The moving rod of a bed actuator. It joins the drive nut to the front fork.
- Datum: the nut's shoulder, against the tube's rear end. The fork's shoulder is 253 mm further forward.
- Nut: M23×1.5 male thread, from 3.6 to 22 mm ahead of its shoulder.
- Fork: 21.34 mm spigot, 14 mm long, with a rounded groove 4.6 mm wide and 1 mm deep, centred 3.5 mm behind its shoulder.
- Outside: slides 200 mm through a 25.2 mm plastic guide and a rubber wiper made for a 25 mm rod.
- Inside: a 20.4 mm plastic guide on the screw's tip runs along the bore.
- Loads: 6000 N push, 4000 N pull, no side load.
- Exposed to splashes and cleaning.
- 20,000 a year.

Guide and wiper call for a smooth 25 mm surface that doesn't rust when wiped wet. Stainless 304 drawn tube with a 2 mm wall gives that after polishing, with no plating for the wiper to wear through.

The 21 mm bore clears the 20.4 mm tip guide. Both ends are bored to 21.4, which cleans up the drawn tube's tolerance and makes true seats: 14.5 mm deep for the fork, and 26 mm for the nut, threaded for 24.

The weakest section is over the M23 thread, where 1 mm of wall is left. Full push gives 6000/(π/4 × (25² − 23²)) = 80 MPa there, which 304 carries easily.

At the front, the wall is rolled into the fork's groove after fitting. The bead is 3.3 mm wide and 1.1 deep outside. It takes the pull without a screw or a weld on the polished surface; push goes through the end face.

CAD program (CadQuery, mm):

```python
"""Push tube."""

import cadquery as cq

STROKE = 200
REAR_PIN = 49
FRONT_PIN = REAR_PIN - (STROKE + 160)
PIN_TO_TIP = 15
LEAD_IN = 0.4
ROD_D, ROD_BORE = 25, 21
ROD_SEAT = 21.4  # both ends are bored to this, which cleans up any bore within the tube's tolerance
FORK_HEAD = 33
FORK_SPIGOT = 14
BEAD_AT, BEAD_WIDTH, BEAD_DEPTH = 3.5, 3.3, 1.1
BULGE_WIDTH, BULGE_DEPTH = 4.6, 1  # the rolled groove from inside
NUT_REAR = -24
NUT_BODY = 16
NUT_THREAD = 23
ROD_REAR = NUT_REAR - NUT_BODY
ROD_FRONT = FRONT_PIN - PIN_TO_TIP + FORK_HEAD
ROD_LENGTH, ROD_THREAD, ROD_THREAD_BORE, ROD_FORK_BORE = ROD_REAR - ROD_FRONT, 24, 26, FORK_SPIGOT + 0.5


def half_section(*points):
    """A profile of (radius, height) points, to revolve about Z."""
    return cq.Workplane("XZ").polyline(points).close()


def bead_section(r, at, width, depth):
    return (
        cq.Workplane("XZ")
        .moveTo(r, at - width / 2)
        .threePointArc((r - depth, at), (r, at + width / 2))
        .close()
    )


def push_tube_blank():
    outer, bore, seat, thread = ROD_D / 2, ROD_BORE / 2, ROD_SEAT / 2, NUT_THREAD / 2
    fork = ROD_LENGTH - ROD_FORK_BORE
    return half_section(
        (thread, 0), (outer - 0.2, 0), (outer, 0.2), (outer, ROD_LENGTH - 0.3), (outer - 0.3, ROD_LENGTH),
        (seat + LEAD_IN, ROD_LENGTH), (seat, ROD_LENGTH - LEAD_IN), (seat, fork), (bore, fork - 1),
        (bore, ROD_THREAD_BORE + 1), (seat, ROD_THREAD_BORE), (seat, ROD_THREAD), (thread, ROD_THREAD),
    ).revolve(360, (0, 0), (0, 1))


bead = bead_section(ROD_D / 2, ROD_LENGTH - BEAD_AT, BEAD_WIDTH, BEAD_DEPTH).revolve(360, (0, 0), (0, 1))
bulge = bead_section(ROD_SEAT / 2, ROD_LENGTH - BEAD_AT, BULGE_WIDTH, BULGE_DEPTH).revolve(360, (0, 0), (0, 1))

result = push_tube_blank().cut(bead).union(bulge)
```
